Four uprights carry the upper half of a lobby robot. Design one that serves at every corner, 800 a year.

Measure from its foot. It stands between two steel bars whose faces are 847 mm apart, and is welded to both. A shoulder plate seats on its outer side, 10 mm from its axis, with M5 screws at heights 707 and 802. At the back, equipment trays seat 10 mm from the axis, with M5 screws at 251, 356 and 486. The back is to the left of the outer side on one rear corner and to its right on the other. Flat cross bars are welded to the front and back faces.

A visitor pulling a raised arm sideways can bend one upright with 75 N m at its foot. It works indoors and is coated after welding.

Seats 10 mm from the axis on several sides call for a 20 mm square section. I use steel tube with a 2 mm wall: it welds readily to the bars, and its section modulus is about 730 mm³, so 75 N m gives 103 MPa, under half the yield of S235.

A 2 mm wall is too thin for a good M5 thread. The post gets 7 mm holes for M5 rivet nuts, through the near wall only. Two are in the outer face, at 707 and 802.

The tray holes, at 251, 356 and 486, are drilled in both the front and back faces. Turned half round, the same post then fits the left or right corner. The spare holes cost little strength and save sorting handed parts before welding. The tube is sawn square to 847 mm and drilled in a jig.

The part in build123d (millimetres):

```python
"""Post."""

from build123d import *

WALL = 3
SHOULDER_Z = 877
CHASSIS_Z = 85
CHASSIS_T = 8
FLOOR_Z = CHASSIS_Z + CHASSIS_T
POST = 20
POST_R = 3
POST_WALL = 2
END_BAR_T = 5
TOP_PLATE_Z = 950
TRAY_Z = (335, 440, 570)
TRAY_BOLT = 14
SHOULDER_BOLTS = (-23, 72)
CUT = Mode.SUBTRACT
SIDES = (1, -1)
LEFT = (1, 0, 0)


def facing(origin, way):
    """A place whose z axis points that way."""
    return Plane(origin, z_dir=way).location


def pierce(d, places):
    with Locations(places):
        Cylinder(d / 2, 5 * WALL, mode=CUT)


POST_Z = FLOOR_Z + END_BAR_T
POST_L = TOP_PLATE_Z - END_BAR_T - POST_Z
RIVET_HOLE = 7
SHOULDER_NUTS = [facing((POST / 2, 0, SHOULDER_Z - x - POST_Z), LEFT) for x in SHOULDER_BOLTS]
POST_HOLES = SHOULDER_NUTS + [facing((0, way * POST / 2, z + TRAY_BOLT - POST_Z), (0, way, 0)) for z in TRAY_Z for way in SIDES]

with BuildPart() as p:
    with BuildSketch():
        RectangleRounded(POST, POST, POST_R)
        RectangleRounded(POST - 2 * POST_WALL, POST - 2 * POST_WALL, POST_R - POST_WALL, mode=CUT)
    extrude(amount=POST_L)
    pierce(RIVET_HOLE, POST_HOLES)

result = p.part
```
